Wrist joint body, 300 a year. It holds reducer, motor and electronics on one axis (z) and joins the neighbouring link by a port square to it.

Along z:
- rotating collar, Ø75, ends at z = 2
- shaft seal 62 × 70 × 4 in the reducer's bore, and outside it a rubber band on Ø73 that narrows the gap to the collar, both up to z = 6.5
- reducer Ø70, stops at z = 28, eight M3 on Ø64
- grease wall Ø57, z = 28 to 29
- stator Ø50, z = 33.5 to 41.5; its windings need Ø47
- end shield on z = 44, centred in the stator's bore, four M3 on Ø62
- electronics above, Ø67
- cap Ø78 on a rim tilted 19°, 72 high at the axis, high side toward the port

Port: axis at z = 46.15, face 48.5 from the joint axis. It takes a spigot Ø65.9 × 8.5 with eight radial M3 threads and a 3 mm dowel, 4.5 mm in. A 9 mm wide rubber ring on Ø73 covers the screws.

Peak torque 28 N m; dusty workshop.

Two hollow cylinders that cross, with thin walls and a tilted rim, are awkward to mill from solid, and 300 a year won't pay for a die. So it is sand cast in A356, with one core for barrel and port, and only seats, end faces and threads are machined. The core leaves at least 2 mm of stock on the inner seats.

The barrel widens from Ø75 at z = 6.5 to Ø78 at the cap and is blended into the port with a 4 mm radius. Below z = 6.5 it is turned to Ø73 for the rubber band, which leaves 1.5 mm of wall round the seal, and 0.7 mm at the bore's chamfered mouth. Round the electronics the room is Ø70, which leaves about 4 mm of wall at the rim.

A ring of metal between reducer and electronics carries both: the reducer bolts against it from one side, the end shield from the other, each into threads 7 mm deep. The stator's seat is bored into it.

At the port a Ø66 bore takes the spigot. Outside, a seat turned to Ø73 leaves 3.5 mm for the countersunk M3 heads, and a slot open to the face takes the dowel. The casting starts at z = 2.5, half a millimetre clear of the rotating collar.

The model, in CadQuery:

```python
"""Small housing."""

import math
import cadquery as cq

PITCH = 0.5  # M3
CLEARANCE = 3.4  # M3
SUNK_HEAD = 2.24  # ISO 10642: head diameter over thread diameter
SINK = 0.25  # how far a countersunk head lies under the surface
LEAD_IN = 0.5
SPIGOT_PLAY = 0.1  # play of a coupling between two links
COLLAR = 2  # bright edge of the output flange
RUNNING_GAP = 0.5
BAND_END = 6.5
BAND_T = 1
RING_W = 9  # cover ring over a wrist's coupling screws
SPIGOT = 8.5
COUPLING_Z = -RING_W / 2  # where radial screws and clocking pin lie
CLOCK_PIN = 3
STOCK, CAST_FILLET = 2, 2  # machining stock on cast faces, and the core's corners
SHIELD_PILOT, SHIELD_THREAD = 2, 7

neck_d, barrel_d, cross, port, blend = 75, 78, 46.15, 48.5, 4
rim_z, rim_slant, cap_top = 72, 19, 101
room_d, socket_d = 70, 66
coupling_screws = 8
gear_d, seat_z = 70, 28
gear_screws, gear_m, gear_pcd = 8, 3, 64
stator_d, stack, stack_z, stator_rim = 50, 8, 33.5, 1.5
wall_t, shield_screw_angle = 1, 45

housing_z = COLLAR + RUNNING_GAP
winding_d = stator_d - 2 * stator_rim
shield_z = stack_z + stack + SHIELD_PILOT + 0.5
wall_d, wall_end = gear_pcd - 7, seat_z + wall_t
ring_seat_d = neck_d - 2 * BAND_T
gear_thread = 2 * gear_m + 1


def tapped(places, m, depth, side):
    """Blind threads up (side 1) or down (side -1) from each place, with the tap drill's run-out."""
    thread = places.circle(m / 2).extrude(side * depth)
    tap_drill = places.circle((m - PITCH) / 2).extrude(side * (depth + 3 * PITCH))
    return thread.union(tap_drill)


# barrel and side port, blended; both run on past the faces that are machined
flare = (barrel_d - neck_d) / 2 / (rim_z - BAND_END)
low, high = -20, cap_top + 20
barrel = cq.Solid.makeCone(
    neck_d / 2 + flare * (low - BAND_END), neck_d / 2 + flare * (high - BAND_END), high - low, cq.Vector(0, 0, low)
).rotate(cq.Vector(0, 0, 0), cq.Vector(0, 0, 1), 180)
side_port = (
    cq.Workplane(cq.Plane(origin=(0, 0, cross), xDir=(0, 0, -1), normal=(1, 0, 0)))
    .circle(neck_d / 2)
    .extrude(port + 20)
)
skin = cq.Workplane(obj=barrel).union(side_port).edges("%BSPLINE").fillet(blend)

# bottom, port face and the rim, which rises toward the port
rise = math.tan(math.radians(rim_slant))
envelope = (
    cq.Workplane("XZ")
    .polyline([(-60, housing_z), (port, housing_z), (port, rim_z + port * rise), (-60, rim_z - 60 * rise)])
    .close()
    .extrude(60, both=True)
)

# the cored room: gear side, motor ring, electronics side and side port
gear_r, motor_r, ring_end = gear_d / 2 - STOCK, winding_d / 2 - STOCK, shield_z + STOCK
port_core = (
    cq.Workplane("YZ", origin=(0, 0, cross))
    .circle(socket_d / 2 - STOCK)
    .extrude(port + 20)
    .cut(cq.Workplane("XY").circle(neck_d / 2 + 1).extrude(ring_end))
)
core = (
    cq.Workplane("XZ")
    .moveTo(0, -20)
    .lineTo(gear_r, -20)
    .lineTo(gear_r, seat_z - STOCK - CAST_FILLET)
    .tangentArcPoint((gear_r - CAST_FILLET, seat_z - STOCK), relative=False)
    .lineTo(motor_r, seat_z - STOCK)
    .lineTo(motor_r, ring_end)
    .lineTo(room_d / 2 - CAST_FILLET, ring_end)
    .tangentArcPoint((room_d / 2, ring_end + CAST_FILLET), relative=False)
    .lineTo(room_d / 2, cap_top + 20)
    .lineTo(0, cap_top + 20)
    .close()
    .revolve(360, (0, 0), (0, 1))
    .union(port_core)
)

# seats of gear, grease wall and stator, and the end shield's face
seats = (
    cq.Workplane("XZ")
    .polyline([
        (0, 0), (gear_d / 2 + 0.8, 0), (gear_d / 2 + 0.8, housing_z), (gear_d / 2, housing_z + 0.8), (gear_d / 2, seat_z),
        (wall_d / 2, seat_z), (wall_d / 2, wall_end), (winding_d / 2, wall_end), (winding_d / 2, stack_z), (stator_d / 2, stack_z),
        (stator_d / 2, shield_z - LEAD_IN), (stator_d / 2 + LEAD_IN, shield_z),
        (room_d / 2, shield_z), (room_d / 2, shield_z + STOCK + CAST_FILLET), (0, shield_z + STOCK + CAST_FILLET),
    ])
    .close()
    .revolve(360, (0, 0), (0, 1))
)
band = cq.Workplane("XY").circle(neck_d / 2 + 9).circle(ring_seat_d / 2).extrude(BAND_END)

gear_holes = tapped(
    cq.Workplane("XY", origin=(0, 0, seat_z)).polarArray(gear_pcd / 2, 180 / gear_screws, 360, gear_screws),
    gear_m, gear_thread, 1,
)
shield_holes = tapped(
    cq.Workplane("XY", origin=(0, 0, shield_z)).polarArray((gear_pcd - 2) / 2, shield_screw_angle, 360, 4),
    3, SHIELD_THREAD, -1,
)

# what is machined away where a spigot plugs in: bore and clocking slot, ring seat and the radial screws' holes
socket = (
    cq.Workplane("XZ", origin=(port, 0, cross))
    .polyline([
        (1, 0), (1, socket_d / 2 + LEAD_IN + 1), (-LEAD_IN, socket_d / 2),
        (-SPIGOT - 0.5, socket_d / 2), (-SPIGOT - 0.5, 0),
    ])
    .close()
    .revolve(360, (0, 0), (1, 0))
)
clock_slot_end = neck_d / 2 + 1  # the slot runs out under the cover ring
clock_slot = cq.Workplane(
    "XY", origin=(port + COUPLING_Z - CLOCK_PIN / 2 - 0.5, socket_d / 2 - 1, cross)
).box(RING_W, clock_slot_end - socket_d / 2 + 1, CLOCK_PIN + SPIGOT_PLAY, centered=(False, False, True))
ring_seat = (
    cq.Workplane("YZ", origin=(port - RING_W, 0, cross))
    .circle(neck_d / 2 + 8)
    .circle(ring_seat_d / 2)
    .extrude(RING_W + 1)
)

# a clearance hole for an ISO 10642 screw; its cone runs on a little above the surface
r, mouth = CLEARANCE / 2, (SUNK_HEAD * 3 + 2 * SINK) / 2
depth = (ring_seat_d - socket_d) / 2 + 1
sunk_hole = (
    cq.Workplane("XY", origin=(port + COUPLING_Z, ring_seat_d / 2, cross))
    .polyline([(0, 0.3), (mouth + 0.3, 0.3), (r, r - mouth), (r, -depth), (0, -depth)])
    .close()
    .revolve(360, (0, 0), (0, 1))
)

part = (
    skin.intersect(envelope)
    .cut(core)
    .cut(seats)
    .cut(band)
    .cut(gear_holes)
    .cut(shield_holes)
    .cut(socket)
    .cut(clock_slot)
    .cut(ring_seat)
)
for k in range(coupling_screws):
    angle = (k + 0.5) * 360 / coupling_screws
    part = part.cut(sunk_hole.rotate((0, 0, cross), (1, 0, cross), angle))

result = part
```
